Design the support for a 38 kg hydraulic valve bank in the open front bay of a tracked machine. It bridges two level chassis rails, each 100 mm wide with 16 mm corner radii and with 980 mm between their inner faces. The bank stands midway between them on two M10 bolts 470 mm apart across the machine, and its solenoids take up 270 mm fore and aft. Allow for jolts of three times its weight, and for a spanner on the nuts from below; 60 are needed a year.

Nothing here needs more than a flat plate laid across the rails. I make it 1,110 × 400 mm, laser-cut from 6 mm S235. Each end laps its rail by 65 mm and stops 35 mm short of the outer face, which leaves 19 mm of flat rail for the weld. The 400 mm depth puts 65 mm of plate beyond the solenoids at front and rear.

Under a jolt each bolt brings 0.56 kN at 271 mm from the flat of the rail, which begins 16 mm behind its inner face, or 152 N m. The plate's own 21 kg, jolted as hard, adds 56 N m there, which makes 208 N m. Across the bolt hole the plate has a section modulus of 389 × 6² / 6 = 2,334 mm³, so it sees 89 MPa, against a yield strength of 235. Stiffness is the weaker side: with free ends it would sag about 5.5 mm under the bank's weight and its own. The welded ends reduce that.

The two 11 mm holes are open underneath for the nuts, and the corners are rounded to 10 mm.

CAD program (OpenSCAD, mm):

```openscad
// Valve shelf: X points forward, Y up and Z to the right. The origin lies midway between the rails, level with their tops and 700 behind the bolts.

$fn = 96;

RAIL_W = 100;
BAY_Z = 590;
SHELF_X = [500, 900];
SHELF_T = 6;
VALVE_X = 700;
VALVE_BOLT_Z = 235;
CLEAR_10 = 11;  // ISO 273 clearance hole

function about(half, middle = 0) = [middle - half, middle + half];

// A rectangle between two spans, with corners of radius r.
module oblong(a, b, r = 0) {
    offset(r = r)
        offset(delta = -r)
            translate([a[0], b[0]])
                square([a[1] - a[0], b[1] - b[0]]);
}

// Drawn with Z across and X up, then extruded along Y.
rotate([0, -90, -90])
    linear_extrude(height = SHELF_T)
        difference() {
            oblong(about(BAY_Z - RAIL_W / 2 + 15), SHELF_X, 10);
            for (z = about(VALVE_BOLT_Z))
                translate([z, VALVE_X])
                    circle(d = CLEAR_10);
        }
```
